Design the fixed half of the end stop for the robot's base axis. The axis works over ±170 degrees and must be caught within one degree beyond.

Heights count from the top of the reducer's flange, radii from the axis. The flange is 14 mm thick and 175 mm across. Twelve M6 screws on a 158 mm circle, 30 degrees apart, hold it to the base, and longer ones may hold the stop too. It can be ordered with extra holes between them. The reducer's body fills the space inside radius 70. A rotating ring starts at radius 87.5, and the turning column's underside is at 22 mm.

The moving dog's tooth is 7 degrees wide and sweeps from radius 72 to 85, between heights 12 and 22. A 3 mm rubber pad will be bonded to each flank of your stop. In a crash the dog pushes with 22 kN. The place is closed and greasy. 500 a year.

Of the 20 degrees that ±170 leaves, the dog takes 7 and the two pads 4.4. A 7 degree tooth leaves 0.8 degrees of overrun on each side.

The tooth is 9.6 mm thick at radius 79 and 14 mm wide. With 22 kN acting 5.5 mm above its root, bending is 121 N m / 217 mm³, about 560 MPa. Mild steel would fold, so it is milled from 42CrMo4, which yields near 900 MPa when quenched and tempered. A 1 mm fillet eases the root.

The foot is a curved strip from radius 72 to 86, clear of body and ring. It is 11 mm high, so the dog passes 1 mm above. Four M6 heads are sunk flush in it.

Screws in clearance holes would slip, so two reamed 8 mm holes at ±30 degrees take hardened dowels through the flange into the base. Each dowel carries about 11.4 kN, or 227 MPa in shear.

CAD program (OpenSCAD, mm):

```openscad
// A1 stop.

$fn = 96;
eps = 0.01;

STOP_R = 158 / 2;
STOP_WIDE = 14;
STOP_FOOT = 11;
STOP_GRIP = 5;
STOP_SINK = 10.5;
CLEARANCE = 6.6;  // M6
TOOTH_HIGH = 10;
TOOTH_ANGLE = 7;
TOOTH_ROOT = 1;
STOP_HOLES = [45, 4];  // half the angle between the outer screws, and their number
STOP_DOWEL = 8;

// Points of an outline along a circle.
function arc(radius, first, last, count) =
    [for (k = [0 : count - 1])
        let (t = first + (last - first) * k / (count - 1))
        radius * [cos(t), sin(t)]];

STOP_DOWELS = arc(STOP_R, -30, 30, 2);
STOP_SCREWS = arc(STOP_R, -STOP_HOLES[0], STOP_HOLES[0], STOP_HOLES[1]);

// A round-ended strip along a circle.
module bow(radius, first, last, wide) {
    polygon(concat(
        arc(radius + wide / 2, first, last, 91),
        arc(radius - wide / 2, last, first, 91)
    ));
    for (a = [first, last])
        rotate(a) translate([radius, 0]) circle(d = wide);
}

module holes(points, z, d, depth) {
    for (p = points)
        translate([p[0], p[1], z - depth])
            cylinder(d = d, h = depth + eps);
}

module stop_outline() {
    bow(STOP_R, -STOP_HOLES[0], STOP_HOLES[0], STOP_WIDE);
}

// A wedge between two radial planes, with a fillet along each root.
module tooth(foot) {
    linear_extrude(foot + TOOTH_HIGH + 1)
        polygon(concat([[0, 0]], arc(2 * STOP_R, -TOOTH_ANGLE / 2, TOOTH_ANGLE / 2, 2)));

    for (side = [0, 1])
        mirror([0, side, 0])
            rotate(TOOTH_ANGLE / 2)
                translate([0, 0, foot])
                    rotate([90, 0, 90])
                        linear_extrude(2 * STOP_R)
                            difference() {
                                translate([-eps, -eps]) square(TOOTH_ROOT + eps);
                                translate([TOOTH_ROOT, TOOTH_ROOT]) circle(TOOTH_ROOT);
                            }
}

// A curved foot with a tooth in its middle.
module toothed_foot(foot) {
    intersection() {
        linear_extrude(foot + TOOTH_HIGH) stop_outline();
        union() {
            translate([0, -STOP_R, -1]) cube([2 * STOP_R, 2 * STOP_R, foot + 1]);
            tooth(foot);
        }
    }
}

difference() {
    toothed_foot(STOP_FOOT);
    holes(STOP_SCREWS, STOP_FOOT, STOP_SINK, STOP_FOOT - STOP_GRIP);
    holes(STOP_SCREWS, STOP_GRIP, CLEARANCE, STOP_GRIP + 0.5);
    holes(STOP_DOWELS, STOP_FOOT, STOP_DOWEL, STOP_FOOT + 0.5);
}
```
